- Clamps a latch body to a hatch panel from behind. The same plate must serve panels of 8 to 22 mm.
- Datum: centre of the panel's 45 mm hole, at the outer face; depths go inwards.
- The body has two lugs tapped #6-32 at x ±13, y 9, from 6.2 to 11.2 mm deep.
- The body's finger bowl, 44.2 mm across and rounded 9.8 mm at its foot, fills the hole up to y 6.3 and reaches 11 mm deep.
- Screws: 12.7 mm under the head, one length for all panels. At least 3.5 mm of thread engaged, and the tips no higher than the outer face.
- Through the plate passes the body's guide, 17.8 mm wide and 44.2 mm long in y, with a 12 mm bolt held back to 22 mm from the centre.
- Load: 430 N a screw.
- Salt spray, out of sight.
- 20,000 a year.

On an 8 mm panel a flat plate would run into the lugs, which reach 11.2 mm deep. A dish of 3.8 mm clears them, and turning the plate over covers the thick panels. With the dish away from the panel it serves up to 15 mm, where 3.5 mm of thread is still engaged. Turned over, the dish enters the hole and serves 15 to 22 mm, with about 4 mm engaged at the end. But the radius at the dish's root reaches out to 46.4 mm across, so on a square-edged 45 mm hole the turned plate rides on the edge, about 0.2 mm off the panel. A smaller dish would clear the edge, but has no room for the screw heads. So the fitting instructions have the hole's inner edge chamfered by 1 mm wherever the plate is turned over. That opens the hole to 47 mm at the panel's inner face, and the rim lies flat.

It is 1.5 mm 316 sheet, blanked, dished, then pierced, so that forming does not distort the holes, and tumbled. At 54 mm across it bears on a flat rim 3.8 mm wide round the hole, or 3.5 mm round a chamfered one. The dish has a sloped wall and rounded corners for pressing. The window is 18.6 mm wide and 45.2 mm long, to pass guide and bolt. Since it cuts through the dish's wall, the screws must stay at about 0.3 N m.

The part in CadQuery (millimetres):

```python
"""Backing plate, drawn with the dish away from the panel.

The origin is on the hole's axis at the panel's inner face, where the rim bears, and z points outwards.
A depth from the outer face is therefore the panel's thickness minus z.
Turned over, the plate needs a 1 mm chamfer on the hole's inner edge, to clear the radius at the dish's root.
"""

from math import radians, tan
import cadquery as cq

FACE = 57
WALL = 1.8
CHANNEL_W = 14.2
HOUSING_W = CHANNEL_W + 2 * WALL
CLAMP_X = 13
CLAMP_Y = 9
CLAMPS = [(-CLAMP_X, CLAMP_Y), (CLAMP_X, CLAMP_Y)]
PLATE_D = 54
PLATE_T = 1.5
DISH_D, DISH_H, DISH_SLOPE, DISH_R = 40.7, 3.8, 80, 1.5
WINDOW_W, WINDOW_D, WINDOW_R, CLAMP_HOLE = HOUSING_W + 0.8, 45.2, 1.5, 3.9


def near(point):
    """Selects the vertex next to the point."""
    return cq.selectors.NearestToPointSelector((*point, 0))


def dished_disc(radius):
    """The backing plate's section, turned out to this radius."""
    run = DISH_H / tan(radians(DISH_SLOPE))
    upper = [(0, -DISH_H), (DISH_D / 2 - run / 2, -DISH_H), (DISH_D / 2 + run / 2, 0), (radius, 0)]
    shift = PLATE_T * tan(radians(DISH_SLOPE / 2))
    lower = [(r + shift * (0 < r < radius), z - PLATE_T) for r, z in upper]
    section = (
        cq.Sketch()
        .polygon([*lower, *reversed(upper), lower[0]])
        .vertices(near(upper[1]) + near(lower[2]))
        .fillet(DISH_R)
        .reset()
        .vertices(near(upper[2]) + near(lower[1]))
        .fillet(DISH_R + PLATE_T)
        .reset()
    )
    return cq.Workplane("XZ").placeSketch(section).revolve(360, (0, 0, 0), (0, 1, 0))


# window for the housing, and screw holes
depth = DISH_H + PLATE_T
window = (
    cq.Workplane("XY")
    .circle(WINDOW_D / 2)
    .extrude(-depth)
    .intersect(cq.Workplane("XY").rect(WINDOW_W, FACE).extrude(-depth))
    .edges("|Z")
    .fillet(WINDOW_R)
)
holes = cq.Workplane("XY").pushPoints(CLAMPS).circle(CLAMP_HOLE / 2).extrude(-depth)

result = dished_disc(PLATE_D / 2).cut(window).cut(holes)
```
